The front panel of a chromatography cabinet carries its pumps and fluid modules, which come out forwards. In mm: x right seen from behind, z up from the bench, front face at y 372.
- Nine modules centred on x -212/-40/130, z 275/368/461: 57.4×59.4 collar centred 3 higher, top hooks with a 2.5 gap, M3 screw 33.5 below centre.
- Two 4 kg pumps at x -114/67, z 150: 134×120 body, M4 screws 68 above and below, two M4 hanging holes 60 either side, 68 up; the tail rests on a floor rail, top at z 90.
- M4 screws for trim strips at x -126/45/208, 36 above and 30 below each module row; for a tube rack at x 193/229, z 203.
- Side walls: inner faces x -254.5/263, M4 holes at y 361, z 70/285/505.
- Floor flange, y 370: M4 threads at x -170/-23/125, z 34.
- Deck underside z 529; tray seal up to z 574.
- No press dies; 600 yearly.

Nine modules and two pumps must come out from the front, so this panel has eleven large openings. I punch it from 2 mm DC01 steel on a turret, fold it and powder coat it. The module hooks set the thickness: 2 mm slips into their 2.5 mm gap and 3 mm would not.

The module openings are 58 × 60 mm, which leaves 0.3 mm round each collar. The pump openings, 138 × 121 mm, leave 2 mm at the sides and 0.5 mm above and below.

Threads are tapped in collars drawn to the rear, so the front stays flat for the faceplates. An M3 thread is then 3.3 mm long, over six turns, where plain sheet gives four. Studs pressed into 4 mm holes, and the rail under its tail, hold a pump while its screws go in.

Flanges 18 mm deep take the side wall screws and stop 4 mm below the deck. The top edge rises to z 577, so that the tray's seal has a face to press on along its whole height.

CAD program (CadQuery, mm):

```python
"""Wet panel, drawn lying on its front face: x as in the cabinet, y up from the bench, z to the rear from the front face."""

import cadquery as cq
import math

GAUGE = 2
LEFT = -256.5
RIGHT = 265
SILL = 26
DEPTH, SHOULDER = 372, 577  # wet panel's face and top edge
IN_LEFT = LEFT + GAUGE
IN_RIGHT = RIGHT - GAUGE
LIP = 18  # chassis flanges
DRAWN = {3: 1.3, 4: 1.7}
CLEARANCE = 5
BASE_Z = SILL - GAUGE
DECK_Z = 529
WET_SCREWS = [(DEPTH - 11, z) for z in (70, 285, 505)]
APRON_SCREWS = [(x, BASE_Z + 10) for x in (-170, -23, 125)]  # tie the wet panel's foot to the base
GRILLE_FOOT = (-218, 221)
COLUMNS, ROWS = (-212, -40, 130), (275, 368, 461)
BAY = (58, 60)
BAY_UP = 3
PLATE_SCREW = -33.5
FASCIA_SCREWS = [(x, y) for x in (-126, 45, 208) for y in (36, -30)]
PUMP_AT = [(-114, 150), (67, 150)]
PUMP_BAY = (138, 121)
PUMP_SCREWS = [(0, 68), (0, -68)]
PUMP_STUDS = [(-60, 68), (60, 68)]
HOLDER_AT = (211, 190)
TUBE_PITCH = 36
HOLDER_SCREWS = (-TUBE_PITCH / 2, TUBE_PITCH / 2)
HOLDER_SCREW_Z = 13


def collars(body, d, places, plane, way=1):
    """Threads in collars that are drawn out of the sheet, from each place on plane along its normal (way 1) or against it (-1)."""
    rims = (
        plane.workplane(offset=way * GAUGE)
        .pushPoints(places)
        .circle((d + GAUGE) / 2)
        .extrude(way * DRAWN[d])
    )
    bores = plane.pushPoints(places).circle(d / 2).extrude(way * (GAUGE + DRAWN[d]))
    return body.union(rims).cut(bores)


def flange(body, x, span, height, way, t=GAUGE):
    """Bends a flange up from a sheet on z = 0; its outer face lies at x and the sheet lies along way from it, with a relief at each end of span."""
    r, relief = t, t
    y0, y1 = span
    root = x + way * (r + t)  # where the bend starts
    inner = x + way * t
    edge = root + way * t / 2  # depth of the reliefs
    s = math.sqrt(0.5)
    notch = cq.Workplane().box(abs(edge - x), y1 - y0 + 2 * relief, t, centered=(True, True, False))
    section = (
        cq.Workplane("XZ", origin=(0, y1, 0))
        .moveTo(edge, 0)
        .lineTo(root, 0)
        .threePointArc((root - way * (r + t) * s, (r + t) * (1 - s)), (x, r + t))
        .lineTo(x, height)
        .lineTo(inner, height)
        .lineTo(inner, r + t)
        .threePointArc((root - way * r * s, r + t - r * s), (root, t))
        .lineTo(edge, t)
        .close()
    )
    return body.cut(notch.translate(((x + edge) / 2, (y0 + y1) / 2, 0))).union(section.extrude(y1 - y0))


def windows(places, size, r):
    return cq.Workplane().pushPoints(places).rect(*size).extrude(GAUGE).edges("|Z").fillet(r)


BAYS = [(x, z) for z in ROWS for x in COLUMNS]
WET_M3 = [(x, z + PLATE_SCREW) for x, z in BAYS]
FASCIA_AT = [(x, row + z) for row in ROWS for x, z in FASCIA_SCREWS]
PUMP_FIXINGS = [(x, z + dz) for x, z in PUMP_AT for _, dz in PUMP_SCREWS]
STUD_FIXINGS = [(x + dx, z + dz) for x, z in PUMP_AT for dx, dz in PUMP_STUDS]
HOLDER_FIXINGS = [(HOLDER_AT[0] + x, HOLDER_AT[1] + HOLDER_SCREW_Z) for x in HOLDER_SCREWS]

sheet = cq.Workplane("XY")
foot = (
    sheet.moveTo(GRILLE_FOOT[0], SILL)
    .rect(GRILLE_FOOT[1] - GRILLE_FOOT[0], 40 - SILL, centered=False)
    .extrude(GAUGE)
)
panel = (
    sheet.moveTo(IN_LEFT, 40)
    .rect(IN_RIGHT - IN_LEFT, SHOULDER - 40, centered=False)
    .extrude(GAUGE)
    .union(foot)
    .cut(windows([(x, z + BAY_UP) for x, z in BAYS], BAY, 5))
    .cut(windows(PUMP_AT, PUMP_BAY, 3))
)
for places, d in ((APRON_SCREWS, CLEARANCE), (STUD_FIXINGS, 4)):
    panel = panel.cut(sheet.pushPoints(places).circle(d / 2).extrude(GAUGE))

panel = collars(panel, 3, WET_M3, sheet)
panel = collars(panel, 4, FASCIA_AT + PUMP_FIXINGS + HOLDER_FIXINGS, sheet)
for x, way in ((IN_LEFT, 1), (IN_RIGHT, -1)):
    panel = flange(panel, x, (50, DECK_Z - 4), LIP, way)
    side = cq.Workplane("YZ", origin=(x, 0, 0))
    panel = collars(panel, 4, [(z, DEPTH - y) for y, z in WET_SCREWS], side, way)

result = panel
```
